This core ties a hand drill's plastic handle to its aluminium frame, and a free-running pinion turns on it. Distances run forwards from the frame's rear face.

The frame's 8 mm reamed bore is solid from 0 to 19 mm and open from 19 to 36.2 mm, where the pinion (8 mm bore) sits. It is solid again to a 118° drill point whose tip is at 48.6 mm. The handle starts 0.5 mm behind the face and offers 23 mm of length round the rod.

The user pushes with 150 N, may pull with 100 N, and can load the handle with 100 N across, 66 mm behind the face. A jammed bit twists with 1.5 N m. Damp air; 20,000 a year.

At the frame's mouth the side load makes 6,600 N mm, or 130 MPa in 8 mm of steel. C45 has plenty in hand. The rod is cold formed, its knurl and grooves rolled, and zinc plated.

It is 70.3 mm long and pressed home until its chamfered tip meets the drill's cone, so the push goes into solid metal and not through the press fit. The front 29.3 mm is smooth at 7.94 mm: the pinion runs on it, and the tip is held beyond the pinion too.

The knurl begins 1.5 mm inside the rear boss. It grips there for about 17 mm, then carries on through the handle and stops the plastic turning. Two grooves, 7 mm across and 2.5 mm wide, fill with plastic. A 100 N pull loads their shoulders with about 4 MPa.

CAD program (FreeCAD, mm):

```python
"""Handle rod, along Z: its front tip is at 0 and Z runs backwards, so the frame's rear face is at 46.8.

POCKET_OUT, BORE_END, HANDLE_X and ROD_X count backwards from a point 66 mm ahead of that face.
The knurl is drawn plain, at its blank's diameter of 8.02; it is rolled 0.15 deep, and its crests rise to 0.15 over that.
"""

from math import radians, sin, tan

import FreeCAD as App
import Part
from FreeCAD import Vector

HEEL = 45.6
HEEL_BOSS = 0.8
HEEL_PLAY = 0.6
POCKET_OUT = HEEL + HEEL_BOSS + HEEL_PLAY
BORE_D = 8
RUN = 0.06
BALL_D = 7
TAIL_X = 25
DRILL_POINT = radians(59)  # half the angle of a drill's point
BORE_END = TAIL_X - BALL_D / 2 * (1 + 1 / sin(DRILL_POINT))
HANDLE_X = 66.5
ROD_GRIP = 23
JOURNAL_R, KNURL_R = (BORE_D - RUN) / 2, (BORE_D + 0.02) / 2
ROD_X = BORE_END + (JOURNAL_R - 1) / tan(DRILL_POINT)  # the rod is pressed home, to the bottom of its bore
ROD_L, ROD_STEP = HANDLE_X + ROD_GRIP - ROD_X, POCKET_OUT + 1.5 - ROD_X
ROD = [(JOURNAL_R - 1, 0), (JOURNAL_R, 1.2), (JOURNAL_R, ROD_STEP), (KNURL_R, ROD_STEP + 0.3), (KNURL_R, ROD_L - 0.5), (KNURL_R - 0.5, ROD_L)]
ROD_GROOVE_D, ROD_GROOVE_W, ROD_GROOVES = 7, 2.5, (ROD_L - 13, ROD_L - 7)


def pin(outline):
    """A round piece along Z, from its outline as (radius, height)."""
    points = [(0, outline[0][1]), *outline, (0, outline[-1][1]), (0, outline[0][1])]
    profile = Part.Face(Part.makePolygon([Vector(r, 0, z) for r, z in points]))
    return profile.revolve(Vector(0, 0, 0), Vector(0, 0, 1), 360)


rod = pin(ROD)
# grooves that the handle's plastic fills
for z in ROD_GROOVES:
    base = Vector(0, 0, z)
    groove = Part.makeCylinder(BORE_D, ROD_GROOVE_W, base).cut(
        Part.makeCylinder(ROD_GROOVE_D / 2, ROD_GROOVE_W, base)
    )
    rod = rod.cut(groove)

result = rod
Part.show(result)
```
